Two upright brackets carry the wheels of a toy car, and a child's weight tries to spread them at the bottom. One part across the car has to hold them upright. Datum: the car's centre line at axle height, X sideways, Y up.

- Brackets: 3 mm sheet, middle planes at X ±35.5, lower edges at Y -14. Each has a 3.3 mm slot, open at the top, down to Y 0.
- Splaying moment: 690 N mm on each bracket.
- Deck: underside at Y 12.5, 3 mm thick, with slots 3.3 wide from X 23.85 to 41.85 on both sides.
- The battery tray's floor lies 3.3 mm above the deck.
- A rubber band runs down at X 43.8 and outward.
- It goes in from above, without tools, before the deck goes on. 3,000 a year.

A flat part that drops into two slots is quickest to cut by laser from the same 3 mm MDF as the brackets.

It is 87 mm wide and reaches from the deck's underside down to the brackets' lower edge. Two 3.3 mm slots run from the bottom up to axle height, so brace and bracket halve into each other and hold each other square.

Outside each slot stands a prong 6.35 mm wide, and this is what stops the splay. If prong tip and deck shared the whole moment over 28 mm, the tip would see 25 N and the root 25 x 14 / 20.2 mm³ = 17 MPa. That is high for MDF, so the joint needs a load test. The prong can't be wider, because it ends 0.3 mm short of the rubber band.

Two tenons enter the deck. They are 6 mm high, so they stay 0.3 mm under the tray.

The part in CadQuery (millimetres):

```python
"""Cross brace. X along the axle and Y up from it."""

import cadquery as cq

SIDES = (-1, 1)  # left, right
SHEET = 3
PLAY = 0.3  # of a tab in its slot
SLOT = SHEET + PLAY
AXLE_Z = 33.5
UNDER_Z = 46  # underside of the plate: a rubber band passes between it and the gearbox
BRACKET_X = 37  # outer face, where the gearbox seats
MOUNT_DROP = 14  # below the axle
BRACE_X, BRACE_TENON_X = 41.7, 24
BRACE_PRONG_X = 43.5  # under the plate, where the brace takes the brackets' splay

under = UNDER_Z - AXLE_Z
tenons = (
    cq.Workplane("XY")
    .pushPoints([(s * (BRACE_X + BRACE_TENON_X) / 2, under) for s in SIDES])
    .rect(BRACE_X - BRACE_TENON_X, 2 * SHEET, centered=(True, False))
    .extrude(SHEET)
)
slots = (
    cq.Workplane("XY")
    .pushPoints([(s * (BRACKET_X - SHEET / 2), -MOUNT_DROP) for s in SIDES])
    .rect(SLOT, MOUNT_DROP, centered=(True, False))
    .extrude(SHEET)
)
brace = (
    cq.Workplane("XY")
    .moveTo(0, -MOUNT_DROP)
    .rect(2 * BRACE_PRONG_X, MOUNT_DROP + under, centered=(True, False))
    .extrude(SHEET)
    .edges("|Z")
    .edges("<Y")
    .fillet(2)
    .union(tenons)
    .edges("|Z")
    .edges(">Y")
    .chamfer(0.5)
    .cut(slots)
)

result = brace
```
